This plate carries one propeller motor at the end of a drone's arm. From the motor's axis, the interfaces are four M3 threads on a 25 mm circle at 45° to the arm, a shaft end 8.5 mm across that stands 2 mm below the motor's face, and 10 mm air holes at 20.5 mm radius on the three sides away from the hub. The motor's leads leave at the same radius on the hub's side, and their 17 by 7.6 mm plug has to pass through the plate. The arm's clamp offers a flat top 9 mm wide and 46 mm long, centred 31 mm toward the hub, with two M4 threads 36 mm apart. Lift is up to 40 N and torque 0.98 N m. The yearly need is 12, for dry outdoor use.

Everything this plate meets is flat, so it can be a laser-cut outline in 4 mm 6061-T6, with the screw holes drilled and the upper edges chamfered. It is then anodised.

The outline is a 76 mm disc with a 46 mm wide tab that covers the clamp's top. Lift bends it most at the clamp screws: 40 N × 31 mm = 1.24 N m on the 37 mm of width that the two screw holes leave, about 13 MPa. Strength is ample; the thickness is there for stiffness under a vibrating motor.

A 12 mm centre hole clears the shaft's end. Three 10 mm holes continue the motor's air inlets. On the hub's side the opening becomes a slot of 21 by 10 mm. Its round ends just clear the corners of the 17 by 7.6 mm plug, so the motor can be removed without cutting its leads. The outer rim has a small notch, 8 mm wide.

The part in FreeCAD (millimetres):

```python
"""Motor plate."""

import math

import FreeCAD as App
import Part
from FreeCAD import Vector

M3_CLEAR = 3.4
M4_CLEAR = 4.5
EDGE = 0.5
CLAMP_W = 46
CLAMP_PITCH = 36
TIP_OFFSET = 31
MOUNT_D, MOUNT_T, MOUNT_TAB, MOUNT_CORNER = 76, 4, 36, 2
NOTCH_W, NOTCH_DEPTH = 8, 6
MOTOR_PCD, RELIEF_D = 25, 12  # four M3 on 25 mm, the usual motor face
MOTOR_VENT_D, MOTOR_VENT_R = 10, 20.5  # cooling air, and the leads on the arm's side
LEAD_SLOT_L = 21  # passes the motor's plug
BOTH = (1, -1)


def polar(r, angle, across=0):
    """The point r out along a direction, and across to its left."""
    a = math.radians(angle)
    return r * math.cos(a) - across * math.sin(a), r * math.sin(a) + across * math.cos(a)


CLAMP_SCREWS = [(0, s * CLAMP_PITCH / 2) for s in BOTH]
TIP_SCREWS = [(-TIP_OFFSET, y) for _, y in CLAMP_SCREWS]
MOTOR_SCREWS = [polar(MOTOR_PCD / 2, 45 + 90 * k) for k in range(4)]


def hole(x, y, d):
    return Part.makeCylinder(d / 2, MOUNT_T, Vector(x, y, 0))


def slot(length, width):
    """A round-ended slot along x, centred on the origin."""
    r = width / 2
    h = length / 2 - r
    edges = [
        Part.LineSegment(Vector(-h, -r, 0), Vector(h, -r, 0)).toShape(),
        Part.Arc(Vector(h, -r, 0), Vector(h + r, 0, 0), Vector(h, r, 0)).toShape(),
        Part.LineSegment(Vector(h, r, 0), Vector(-h, r, 0)).toShape(),
        Part.Arc(Vector(-h, r, 0), Vector(-h - r, 0, 0), Vector(-h, -r, 0)).toShape(),
    ]
    return Part.Face(Part.Wire(edges)).extrude(Vector(0, 0, MOUNT_T))


def motor_plate_outline():
    disc = Part.makeCylinder(MOUNT_D / 2, MOUNT_T)
    tab = Part.makeBox(MOUNT_TAB, CLAMP_W, MOUNT_T, Vector(-MOUNT_TAB, -CLAMP_W / 2, 0))
    beyond = Part.makeBox(MOUNT_D, 2 * MOUNT_D, 3 * MOUNT_T,
                          Vector(-MOUNT_TAB - MOUNT_D, -MOUNT_D, -MOUNT_T))
    outline = disc.fuse(tab).cut(beyond).removeSplitter()
    corners = [e for e in outline.Edges
               if abs(e.CenterOfMass.z - MOUNT_T / 2) < 1e-3
               and abs(e.CenterOfMass.y) > CLAMP_PITCH / 2]
    outline = outline.makeFillet(MOUNT_CORNER, corners)

    openings = [slot(2 * NOTCH_DEPTH, NOTCH_W).translated(Vector(MOUNT_D / 2, 0, 0))]
    openings.append(hole(0, 0, RELIEF_D))
    for angle in (-90, 0, 90):
        openings.append(hole(*polar(MOTOR_VENT_R, angle), MOTOR_VENT_D))
    lead_slot = slot(LEAD_SLOT_L, MOTOR_VENT_D).rotated(Vector(0, 0, 0), Vector(0, 0, 1), 90)
    openings.append(lead_slot.translated(Vector(-MOTOR_VENT_R, 0, 0)))
    return outline.cut(openings).removeSplitter()


plate = motor_plate_outline()
plate = plate.makeChamfer(EDGE, [e for e in plate.Edges if e.CenterOfMass.z > MOUNT_T - 1e-3])
screws = [hole(x, y, M3_CLEAR) for x, y in MOTOR_SCREWS]
screws += [hole(x, y, M4_CLEAR) for x, y in TIP_SCREWS]
plate = plate.cut(screws)

result = plate
Part.show(result)
```
